Background: a robot's forearm is two bare 2 mm plates, 24 mm deep and 37 mm apart inside, with a cable between them. It needs a front that looks finished and keeps the plates parallel. Measure from the elbow axis, down the arm.

1. Fix it with 2.2 mm tapping screws through both plates, on their centreline at 36 and 104 mm.
2. Stay between 25 mm, where the elbow moves, and 123.5 mm, where the wrist's servo begins.
3. The cable is three cores side by side, 5.7 x 1.9 mm. It is already joined at both ends when the cover goes on from the front.
4. A fuse in a sleeve, 16 x 6 x 4.5 mm, must be tied down across the arm at the back near the wrist, on the side away from the body.
5. One design for both arms, two a year; it is seen from close by.

The cable can't be threaded through, so the cover has to slip over it. Two ribs, 37 mm wide, space the plates. Each has a 16 x 10 mm eye with an 8 mm mouth open to the back, and the 5.7 mm cable passes in as the cover is pushed on.

Ribs, shell and lugs in one piece, twice a year, point to powder-printed PA12. It is printed with the visible face down.

The shell is 1.6 mm thick and 41 mm wide, flush with the outsides of the plates, and runs from 26 to 122 mm. Ears on each side lap over the plates' edges, and curled slits decorate the face. The ribs are 6 mm thick, with 1.7 mm pilot holes 8 mm deep for the tapping screws.

Behind the lower rib stand two lugs with slots for a cable tie, 10 mm either side of the middle. Only the outboard one holds the fuse; having both lets the cover fit either arm.

The model, in build123d:

```python
"""Forearm cover. With a lug for either arm behind the lower rib: the fuse is tied to the outboard one."""

from build123d import *

SHEET = 2
TAPPING_PILOT = 1.7
TAPPING_DEPTH = 8
LEAD_IN = 0.5
PLAY = 0.2
FACE = 18.5  # from the arm's middle to the inside of each plate
PLATE_W = 24
ARM_RIBS = (36, 104)
COVER_T, RIB_T, RIB_BACK, RIB_EYE, RIB_MOUTH = 1.6, 6, 7, (16, 10), 8
EAR_T, EAR_DROP, EAR_LAP, EAR_RISE, SLIT_W = 1.2, 9, 7, 0.6, 1.2
FOREARM_COVER = (26, 122)
FOREARM_EARS = (50, 98)
FOREARM_SLITS = (60, 94)
SLIT = [(-3, 11), (2, 6), (-1.5, 0.3)]  # one bow of a curly slit
LUG_W = 9
RIB_LUG_X = 10
TIE_WEB = 6
TIE_SLOT = (2, 3.5)
RIB_LUGS = {side: Location(Plane((ARM_RIBS[1], side * RIB_LUG_X, -RIB_BACK - TIE_SLOT[0] - SHEET), (1, 0, 0), (0, 0, -1))) for side in (1, -1)}
LOW = (Align.CENTER, Align.CENTER, Align.MIN)
HIGH = (Align.CENTER, Align.CENTER, Align.MAX)
CUT = Mode.SUBTRACT


def slab(x, y, z, mode=Mode.ADD):
    """A box between the limits x, y and z."""
    with Locations((sum(x) / 2, sum(y) / 2, sum(z) / 2)):
        Box(abs(x[1] - x[0]), abs(y[1] - y[0]), abs(z[1] - z[0]), mode=mode)


def bore(start, way, d, length, mode=CUT):
    """A round hole, or a boss, from start along way."""
    with Locations(Location(Plane(start, z_dir=way))):
        Cylinder(d / 2, length, align=LOW, mode=mode)


def window(at, width, height, corner):
    with Locations(at):
        RectangleRounded(width, height, corner, mode=CUT)


def tie_lug(at):
    """A printed bridge for a cable tie; at lies on its web, with z toward the lead, which runs along y."""
    with Locations(at):
        Box(TIE_WEB, LUG_W, SHEET + TIE_SLOT[0] + 1, align=HIGH)
    with Locations(at * Pos(0, 0, -SHEET)):
        Box(TIE_WEB, TIE_SLOT[1], TIE_SLOT[0], align=HIGH, mode=CUT)


def link_cover(ends, ribs, ears=None, slits=(), bulge=1):
    """z points to the front. The ribs space the two plates; their eyes open to the back, and slip over the lead that is already there."""
    edge, front = FACE + SHEET, PLATE_W / 2 + COVER_T
    with BuildPart() as cover:
        with BuildSketch(Plane.XY.offset(PLATE_W / 2)):
            with Locations((sum(ends) / 2, 0)):
                RectangleRounded(ends[1] - ends[0], 2 * edge, 2)
            for x in slits:
                for side in (1, -1):
                    SlotArc(Edge.make_three_point_arc(*[(x + along * bulge, side * across) for along, across in SLIT]), SLIT_W, mode=CUT)
        extrude(amount=COVER_T)
        with BuildSketch(*[Plane.YZ.offset(x) for x in ribs]) as rib:
            with Locations((0, -RIB_BACK)):
                Rectangle(2 * FACE, RIB_BACK + PLATE_W / 2, align=(Align.CENTER, Align.MIN))
                Rectangle(RIB_MOUTH, RIB_BACK, align=(Align.CENTER, Align.MIN), mode=CUT)
            chamfer(rib.vertices().group_by(Axis.Y)[0], 2 * LEAD_IN)
            window((0, 1), *RIB_EYE, 4)
        extrude(amount=RIB_T / 2, both=True)
        for side in (1, -1):
            for x in ribs:
                bore((x, side * FACE, 0), (0, -side, 0), TAPPING_PILOT, TAPPING_DEPTH)
            if ears:
                slab(ears, (side * (edge - EAR_LAP), side * (edge + EAR_T)), (PLATE_W / 2, front + EAR_RISE))
                slab(ears, (side * (edge + PLAY), side * (edge + EAR_T)), (PLATE_W / 2 - EAR_DROP, PLATE_W / 2))
    return cover.part


with BuildPart() as cover:
    add(link_cover(FOREARM_COVER, ARM_RIBS, FOREARM_EARS, FOREARM_SLITS))
    for lug in RIB_LUGS.values():
        tie_lug(lug)

result = cover.part
```
